- Seat for the supply filter above a biosafety cabinet's work space; 830 m³/h passes down through it.
- Datum: middle of the shell's back. Underside at the liner's top edge.
- Shell: side walls 1197 mm apart. Front frame: rear face leans back 7° and is 670 mm forward at this level.
- Liner: its rear wall's top edge, 98.5 to 100 mm forward, is welded underneath. So are those of its side walls, whose inner faces stand 589 mm left and right of the middle. Behind the deck, 90 mm stays open for rising air.
- Filter: 1118 × 508 mm, 6 kg, centred 359 mm forward, on a foam gasket 20 mm wide. The clamp presses it down with 1813 N.
- Clamp: five M6 bolts, 629 mm forward at 0, ±220 and ±440 mm, each pull up with 195 N.
- Diffuser: hangs from four M5 points at ±570 mm, 142 and 582 mm forward.
- Wiped with ethanol and bleach; gassed before service.
- 2,000 a year.

The filter needs a flat, continuous seat that is sealed to the shell and the liner. One sheet of 304, 1.5 mm thick, gives that: laser cut, folded once and welded in.

The window is 1078 × 468 mm, the filter's size less 20 mm on every side, so the whole gasket bears and no more of the air path is covered than that.

The gasket presses with 1813 N / 63,440 mm² = 0.029 MPa. At the rear, the middle of its band lies 15 mm in front of the liner's edge, and the sheet there sees 0.029 × 20 × 15 / (1.5² / 6) = 23 MPa. At the sides it lies 40 mm inside the liner's walls, and the sheet sees 0.029 × 20 × 40 / (1.5² / 6) = 62 MPa. At the front it lies 67 mm behind the front frame, and the sheet would see 0.029 × 20 × 67 / (1.5² / 6) = 104 MPa if the clamp's bolts, which pull up between the two, did not relieve it. All three are far below the 210 MPa at which 304 yields. Only 30 mm of sheet remains behind the window, so its edge is turned up 30 mm to keep this long strip straight.

That fold stands 95 mm from the shell's back. The flat then just covers the liner's top edge, and 93.5 mm stays open for the air.

Holes for clinched nuts and studs lie outside the filter's outline, so none of them disturbs the gasket.

The model, in FreeCAD:

```python
"""Deck. Seat of the supply filter.

The origin is the middle of the shell's back, at the height of the shell's underside.
Forward is -y, and the deck's underside lies at z = 820.5.
"""

import math
import FreeCAD as App
import Part
from FreeCAD import Vector

T = 1.5
T_TAPPED = 4
SEAL = 20
CLINCH = {3: (4.2, 6.3, 1.5), 4: (5.4, 7.9, 2), 5: (6.4, 8.7, 2), 6: (8.7, 11, 4)}  # shank, body, height
CLINCH_STUD = 5  # hole for an M5 self-clinching stud
SIDES = (-1, 1)  # left, right
HALF = 600
DEPTH = 775
SLOPE = 7
SIN, COS = math.sin(math.radians(SLOPE)), math.cos(math.radians(SLOPE))
INSIDE = HALF - T
LINER_Y = -100
DECK = 820.5
DIFFUSER_Y = -362
DIFFUSER_STUDS = [(s * 570, y) for s in SIDES for y in (-220, 220)]
SUPPLY, SUPPLY_Y = (1118, 508, 76), -359  # 44 x 20 x 3 in filter
CLAMP_SCREWS = [(x, -629) for x in range(-440, 441, 220)]


def at_height(z, w):
    """The place at height z that stands w before the sloping front."""
    return -DEPTH + (z * SIN - w) / COS, z


def point(y, z):
    """A point of the section, at the left end of the deck."""
    return Vector(-INSIDE, y, z)


def bend(radius):
    """The quarter arc of the fold, from the deck to the rear flange."""
    y, z = rear - 2 * T, DECK + 2 * T
    d = radius * math.sqrt(0.5)
    return Part.Arc(point(y, z - radius), point(y + d, z - d), point(y + radius, z)).toShape()


front = at_height(DECK + T, -T_TAPPED)[0]
rear = LINER_Y + 5
top = DECK + 30

section = Part.Wire([
    Part.makeLine(point(front, DECK), point(rear - 2 * T, DECK)),
    bend(2 * T),
    Part.makeLine(point(rear, DECK + 2 * T), point(rear, top)),
    Part.makeLine(point(rear, top), point(rear - T, top)),
    Part.makeLine(point(rear - T, top), point(rear - T, DECK + 2 * T)),
    bend(T),
    Part.makeLine(point(rear - 2 * T, DECK + T), point(front, DECK + T)),
    Part.makeLine(point(front, DECK + T), point(front, DECK)),
])
deck = Part.Face(section).extrude(Vector(2 * INSIDE, 0, 0))

length, width = SUPPLY[0] - 2 * SEAL, SUPPLY[1] - 2 * SEAL
cuts = [Part.makeBox(length, width, 4 * T, Vector(-length / 2, SUPPLY_Y - width / 2, DECK - 2 * T))]
for x, y in CLAMP_SCREWS:
    cuts.append(Part.makeCylinder(CLINCH[6][0] / 2, 4 * T, Vector(x, y, DECK - 2 * T)))
for x, y in DIFFUSER_STUDS:
    cuts.append(Part.makeCylinder(CLINCH_STUD / 2, 4 * T, Vector(x, DIFFUSER_Y + y, DECK - 2 * T)))

result = deck.cut(cuts)
Part.show(result)
```
